We need 1,200 a year of the piece that keeps the two bearings of a track wheel apart.

The bearings are 6003: 17 mm bore, 10 mm wide, with an inner ring 22.8 mm across at its face and a seal just outside that. They sit flush with the ends of a wheel 120 mm long, on a fixed 17 mm axle. The wheel turns around your part with a bore of 24 mm. One M8 screw of A2-70 stainless clamps both inner rings and your part against the axle's shoulder, with about 12 kN. The outer rings must not be squeezed against each other. Sealed bearings and an O-ring at each end keep the slurry out.

The clamp force has to pass from one inner ring to the other without touching anything that turns. That makes the part a plain tube, 100 mm long, the 120 mm of the wheel less two bearings.

The outside is 22 mm. It stays inside the 22.8 mm ring, so it can't rub on the seal, and leaves 1 mm to the turning wheel. The bore is 18 mm, half a millimetre clear of the axle all round, so it slips on without reaming.

At the chamfered ends 98 mm² of metal remains, and 12 kN gives 122 MPa. Aluminium 6061-T6 yields near 275, is light and cuts fast, and in this sealed space it needs no coating. The piece is sawn from tube and faced at both ends, because square ends keep the bearings true. The outer edges have a 0.4 mm chamfer.

The model, in CadQuery:

```python
"""Bearing spacer."""

import cadquery as cq

TRACK_W = 120
AXLE_D = 17
WHEEL_BEARING_W = 10
AXLE_STEP = 22
SPACER_L = TRACK_W - 2 * WHEEL_BEARING_W

d = AXLE_STEP
bore = AXLE_D + 1
length = SPACER_L
edge = 0.4

result = (
    cq.Workplane("XY")
    .circle(d / 2)
    .extrude(length)
    .edges("%CIRCLE")
    .chamfer(edge)
    .faces(">Z")
    .workplane()
    .hole(bore)
)
```
